Three servo motors stand behind a robot's elbow and need a cover that also carries the tool's air valves. Measure from the elbow axis and the centreline. The motors end 242 mm behind. They hang on a plate 174 wide and 236 high at the top, with M4 threads in both side edges, 26 behind, at heights 100 and 164. The case ahead has another M4 on its left, 20 ahead and 150 up.

A harness 30 mm wide comes in over the top. Its upper side sinks from 247 high at 30 behind to 237 at 110 behind. The cover must come off rearward past it. On the right a reducer of 79.5 mm radius stands proud round the elbow axis.

The left side holds a valve block (74 × 78), a regulator, two M12 air unions and a round socket; the top holds an M8 hose clamp. Separate sheets, welded on, close the rear and the harness's way in. Hands touch it. 300 a year.

A channel bent from one sheet covers top and both sides with two bends. The sheet is 1.5 mm DC01, which bends easily and takes the welds.

- It is 174 mm wide inside, so it lies on the plate's edges, where four screws hold it. It runs from 19 to 274 mm behind the axis, 32 past the motors.
- A slot 44 mm wide, open at the front, reaches to 124 behind. The harness stays in place while the hood slides back.
- The lower front corner on the right is cut off. It would stand at 69 mm radius, inside the reducer.
- A tongue on the left reaches forward to the fifth screw.
- Holes for valves, regulator, unions and socket are cut with the outline. Fixing holes suit clinch nuts, as 1.5 mm is too thin for threads.
- Cut edges are brushed back by 0.3 mm for the hands.

The part in FreeCAD (millimetres):

```python
"""Hood."""

import FreeCAD as App
import Part
from FreeCAD import Vector

CLEARANCE = {3: 3.4, 4: 4.5, 5: 5.5, 6: 6.6, 8: 9, 10: 11, 12: 13.5, 16: 18}
CLINCH = {3: (4.2, 6.3, 1.5), 4: (5.4, 7.9, 2), 5: (6.4, 8.7, 2)}  # shank, body and its height


class UNION:  # bulkhead union for 8 mm tube
    m = 12


class CASE:
    back = -18
    half = 87


class MOTOR_PLATE:
    thick = 16


class HOOD:
    thick = 1.5
    bend = 3
    edge = 0.3
    back = -274
    front = -19
    bottom = 66
    top = 238.5
    tongue = 42
    tongue_top = 176
    slot = 44
    slot_end = -124
    notch = (-50, 81)
    m = 4
    screws_z = (100, 164)
    tongue_screw = (20, 150)
    spare = (20, 40, -45, 196)


HOOD_UNIONS = [(-236, 198), (-236, 166)]


class USER_SOCKET:
    x = -238
    z = 114
    hole = 26
    screws = 31
    m = 3


class VALVE:
    x = -102
    z = 196
    screws = (50, 40)
    m = 4


class REGULATOR:
    x = -118
    z = 112
    screws = 60


class HOLDER:
    x = -68
    y = -58
    m = 8


UP = Vector(0, 0, 1)
LEFT = Vector(0, 1, 0)


def corners_of(wide, high, x=0, y=0):
    return [(x + i * wide / 2, y + j * high / 2) for i, j in ((1, 1), (-1, 1), (-1, -1), (1, -1))]


def pair_of(apart, x=0, y=0):
    return [(x - apart / 2, y), (x + apart / 2, y)]


def rounded(solid, radius, centres):
    """Rounds the edges that have their middle at one of the centres."""
    edges = [e for e in solid.Edges if any((e.CenterOfMass - c).Length < 0.01 for c in centres)]
    return solid.makeFillet(radius, edges)


def drilled(spots, d, y):
    """Cutters for holes at (x, z) through the side wall that starts at y."""
    return [Part.makeCylinder(d / 2, HOOD.thick, Vector(x, y, z), LEFT) for x, z in spots]


HOOD_SCREW_X = CASE.back - MOTOR_PLATE.thick / 2


def channel(half, top, radius):
    """A block as long as the hood, with its two upper long edges rounded."""
    length = HOOD.front - HOOD.back
    block = Part.makeBox(length, 2 * half, top - HOOD.bottom, Vector(HOOD.back, -half, HOOD.bottom))
    middle = (HOOD.front + HOOD.back) / 2
    return rounded(block, radius, [Vector(middle, -half, top), Vector(middle, half, top)])


HOOD_SCREWS = [(HOOD_SCREW_X, z) for z in HOOD.screws_z]
VALVE_SCREWS, REGULATOR_SCREWS = corners_of(*VALVE.screws, VALVE.x, VALVE.z), pair_of(REGULATOR.screws, REGULATOR.x, REGULATOR.z)
SOCKET_SCREWS = corners_of(USER_SOCKET.screws, USER_SOCKET.screws, USER_SOCKET.x, USER_SOCKET.z)
HOOD_RIGHT_HOLES = [(HOOD_SCREWS, CLEARANCE[HOOD.m])]
HOOD_LEFT_HOLES = [(HOOD_SCREWS + [HOOD.tongue_screw] + corners_of(*HOOD.spare), CLEARANCE[HOOD.m]), (HOOD_UNIONS, UNION.m + 0.5),
                   (VALVE_SCREWS + REGULATOR_SCREWS, CLINCH[VALVE.m][0]), ([(USER_SOCKET.x, USER_SOCKET.z)], USER_SOCKET.hole),
                   (SOCKET_SCREWS, CLINCH[USER_SOCKET.m][0])]
HOOD_NOTCH = [(HOOD.notch[0], HOOD.bottom), (HOOD.front, HOOD.bottom), (HOOD.front, HOOD.notch[1])]  # clears the reducer

outside = channel(CASE.half + HOOD.thick, HOOD.top, HOOD.bend + HOOD.thick)
inside = channel(CASE.half, HOOD.top - HOOD.thick, HOOD.bend)
hood = outside.cut(inside)

tongue = Part.makeBox(HOOD.tongue - HOOD.front, HOOD.thick, HOOD.tongue_top - HOOD.bottom,
                      Vector(HOOD.front, CASE.half, HOOD.bottom))
tongue = rounded(tongue, 2, [Vector(HOOD.tongue, CASE.half + HOOD.thick / 2, z) for z in (HOOD.bottom, HOOD.tongue_top)])
hood = hood.fuse(tongue).removeSplitter()

slot = Part.makeBox(2 * (HOOD.front - HOOD.slot_end), HOOD.slot, HOOD.thick,
                    Vector(HOOD.slot_end, -HOOD.slot / 2, HOOD.top - HOOD.thick))
slot = rounded(slot, 10, [Vector(HOOD.slot_end, y, HOOD.top - HOOD.thick / 2) for y in (-HOOD.slot / 2, HOOD.slot / 2)])
notch = Part.Face(Part.makePolygon([Vector(x, -CASE.half, z) for x, z in HOOD_NOTCH + HOOD_NOTCH[:1]]))
notch = notch.extrude(Vector(0, -HOOD.thick, 0))
hood = hood.cut(slot).cut(notch).removeSplitter()


def is_across(edge):
    """True for the short edges that run through the sheet."""
    return abs(edge.Length - HOOD.thick) < 0.01


rim = [face for face in hood.Faces if any(is_across(edge) for edge in face.Edges)]
hood = hood.makeChamfer(HOOD.edge, [edge for face in rim for edge in face.Edges if not is_across(edge)])

holes = [Part.makeCylinder(CLEARANCE[HOLDER.m] / 2, HOOD.thick, Vector(HOLDER.x, HOLDER.y, HOOD.top - HOOD.thick), UP)]
for spots, d in HOOD_LEFT_HOLES:
    holes += drilled(spots, d, CASE.half)
for spots, d in HOOD_RIGHT_HOLES:
    holes += drilled(spots, d, -CASE.half - HOOD.thick)
hood = hood.cut(holes)

result = hood
Part.show(result)
```
